A carbon propeller is clamped to a motor's hub by screws from above. Their heads must not bear on the carbon, so a piece is needed to spread their pressure. Datum: the rotor's axis and the propeller's top face.

- Propeller: hub 10 mm thick and 35 mm wide, flat on top, with four 3.4 mm holes on a 20 mm circle.
- Motor: M3 threads under those holes, 7.4 mm deep.
- The motor's 6 mm pilot ends 4 mm below the datum.
- Loads: 70 N upward pull and 2.6 N m of torque, at up to 2,800 rpm. The piece must run in balance.
- Propellers are taken off for repairs, outdoors.
- Number needed: 80 a year.

Balance asks for a round piece, and turning gives it directly. I part discs from 6061-T6 bar, face them, drill them in a jig and anodise them.

The disc is 31 mm across, so it stays about 2 mm inside the hub's edges and still reaches 2.6 mm beyond the screw heads. It is 3 mm thick. An M3 x 20 screw then passes 13 mm of plate and propeller and enters 7 mm of the 7.4 mm of thread, which is all the motor offers.

The torque should pass by friction under the hub. 2.6 N m at 10 mm radius is 260 N, which at a friction of 0.2 needs 1,300 N of clamping, or 325 N a screw. The thrust adds 18 N to each. Both are light work for an M3.

The four holes are 3.4 mm, and there is a 6 mm hole in the centre. Both outer rims have 0.5 mm chamfers, so they don't cut the carbon. The holes are drawn with sharp edges, and drilling raises burrs there, so I break these edges by 0.2 mm on both faces before anodising.

The part in build123d (millimetres):

```python
"""Propeller plate."""

import math
from build123d import *

UP = (Align.CENTER, Align.CENTER, Align.MIN)
QUADRANTS = [(-1, -1), (1, -1), (1, 1), (-1, 1)]  # near left, near right, far right, far left
M3_CLEAR = 3.4
LEAD_IN = 0.5
PROP_PCD = 20
PROP_BORE = 6
PROP_PLATE_D, PROP_PLATE_T = 31, 3


def grid(pitch, centre=(0, 0)):
    return [(centre[0] + sx * pitch[0] / 2, centre[1] + sy * pitch[1] / 2) for sx, sy in QUADRANTS]


def circle_of_four(pcd):
    return grid((pcd / math.sqrt(2),) * 2)


with BuildPart() as plate:
    Cylinder(PROP_PLATE_D / 2, PROP_PLATE_T, align=UP)
    chamfer(plate.edges().filter_by(GeomType.CIRCLE), LEAD_IN)
    with Locations((0, 0, PROP_PLATE_T)):
        Hole(PROP_BORE / 2)
        with Locations(*circle_of_four(PROP_PCD)):
            Hole(M3_CLEAR / 2)

result = plate.part
```
